The right hip and right knee of a walking exoskeleton have the same drive, and one cover design must close the outboard front side of both. That makes 50 a year.

X runs along the drive from the joint's axis, Y square to it, depth outboard from the middle plane.
- Frame: face at depth 20, M3 threads at (42, -8) and (88, 7); back edge 30 from the axis at 7 degrees to X; belly at Y 57.
- Crank and rods sweep radius 49.5, from 39 to 168 degrees (X toward Y), to depth 20.2.
- An encoder cup 43 across stands on the axis to depth 29.2. Its foot, 9 wide, runs out at 5 degrees (X toward Y) and reaches 62.5 from the axis at depth 21.9.
- The inner cover meets this one at depth 3. At the hip it cannot close the belly between X 68 and 102, up to 19.2 inboard. The knee's inner cover leaves the same stretch open.
- A rear cover starts at X 102.
- Depth limit 35; indoor use.

Only the encoder needs the full depth, so the cap is flat with a round drum on the axis. The flat part lies at depth 24 and the drum at 31.6. With 1.8 mm walls that leaves 0.3 mm over the encoder's foot and 0.6 mm over its cup. The drum is 64 mm across with a 6 mm edge radius; the flat part's edge has 3 mm, so clothing slides off both.

The outline clears the crank's sweep, and its back wall runs parallel to the frame's edge, 33 mm from the axis.

In the belly a tongue runs from X 68 to the rear end and reaches 19.2 mm inboard. It closes the stretch that the inner cover leaves open. The cap stops 0.3 mm short of the rear cover.

Two posts rest on the frame and take M3 screws, with their heads sunk 1.5 mm.

I print it in PA12 powder: 50 a year are too few for a mould.

The part in CadQuery (millimetres):

```python
"""Joint cap right."""

import math
import cadquery as cq

FRAME_HALF = 20
SEAT_SLOPE = 7  # the angle of the frame's back to X
NOSE_SCREWS = ((42, -8), (88, 7))
COVER_WALL, COVER_GAP, COVER_R = 1.8, 0.3, 3
SEAM_X, SPLIT_Z = 102, 3
COVER_OUT = 24
COVER_IN = 22.5
COVER_BACK, COVER_DEEP = 33, 60
NOSE_CHIN = ((-8, COVER_DEEP, 14), (-38, 44, 14), (-54.5, 6.5, 10))
DRUM_D, DRUM_Z, DRUM_R = 64, 31.6, 6
BELLY_STEP = 68  # from here to the seam the cap's tongue closes the belly in place of the inner cover
CLEAR = {3: 3.4, 4: 4.5, 5: 5.5, 6: 6.6, 8: 9}


def polar(r, angle):
    return r * math.cos(math.radians(angle)), r * math.sin(math.radians(angle))


def back_y(x, distance):
    """The Y of the line that runs along the frame's back at that distance from the joint."""
    return x * math.tan(math.radians(SEAT_SLOPE)) - distance / math.cos(math.radians(SEAT_SLOPE))


def nose_outline():
    """The corners of the nose; a third number rounds its corner."""
    chin = NOSE_CHIN[-1]
    brow = math.degrees(math.atan2(chin[1], chin[0]) + math.acos(COVER_BACK / math.hypot(*chin[:2])))
    back = 270 + SEAT_SLOPE
    crown = polar(COVER_BACK / math.cos(math.radians(back - brow) / 2), (back + brow) / 2)
    end = SEAM_X + 20
    return [(end, back_y(end, COVER_BACK)), (end, COVER_DEEP), *NOSE_CHIN, (*crown, COVER_BACK)]


def nose_body(wall, start, end):
    """The nose between two heights, less a wall, with the edge of its end face rounded; it runs on past the seam."""
    outline = nose_outline()
    profile = cq.Workplane("XY", origin=(0, 0, start)).polyline([p[:2] for p in outline]).close()
    if wall:
        profile = profile.offset2D(-wall)
    body = profile.extrude(end - start)
    for x, y, r in outline[2:]:
        corner = cq.selectors.NearestToPointSelector((x, y, (start + end) / 2))
        body = body.edges(corner).fillet(r - wall)
    return body.faces(">Z").edges().fillet(COVER_R - wall)


def drum_body(wall):
    start, end = COVER_OUT - 5, DRUM_Z - wall
    return (
        cq.Workplane("XY", origin=(0, 0, start))
        .circle(DRUM_D / 2 - wall)
        .extrude(end - start)
        .faces(">Z")
        .edges()
        .fillet(DRUM_R - wall)
    )


COVER_GRIP, TONGUE_TOP = COVER_IN - FRAME_HALF, -(FRAME_HALF - 0.8)

cap = (
    nose_body(0, SPLIT_Z, COVER_OUT)
    .union(drum_body(0))
    .cut(nose_body(COVER_WALL, SPLIT_Z - 1, COVER_OUT - COVER_WALL))
    .cut(drum_body(COVER_WALL))
)

# The cap's tongue in the belly
tongue = (
    cq.Workplane("XY")
    .box(SEAM_X - BELLY_STEP, COVER_WALL, SPLIT_Z - TONGUE_TOP, centered=False)
    .translate((BELLY_STEP, COVER_DEEP - COVER_WALL, TONGUE_TOP))
)
beyond_seam = (
    cq.Workplane("XY")
    .box(SEAM_X, 4 * COVER_DEEP, 4 * DRUM_Z, centered=(False, True, True))
    .translate((SEAM_X - COVER_GAP, 0, 0))
)
cap = cap.union(tongue).cut(beyond_seam)

# Posts from the cover's wall to their seat on the frame, sunk so that a screw's head lies grip from the seat
posts = (
    cq.Workplane("XY", origin=(0, 0, FRAME_HALF))
    .pushPoints(NOSE_SCREWS)
    .circle(9 / 2)
    .extrude(COVER_OUT - 0.5 - FRAME_HALF)
)
result = (
    cap.union(posts)
    .copyWorkplane(cq.Workplane("XY", origin=(0, 0, COVER_OUT)))
    .pushPoints(NOSE_SCREWS)
    .cboreHole(CLEAR[3], 6.4, COVER_OUT - FRAME_HALF - COVER_GRIP)
)
```
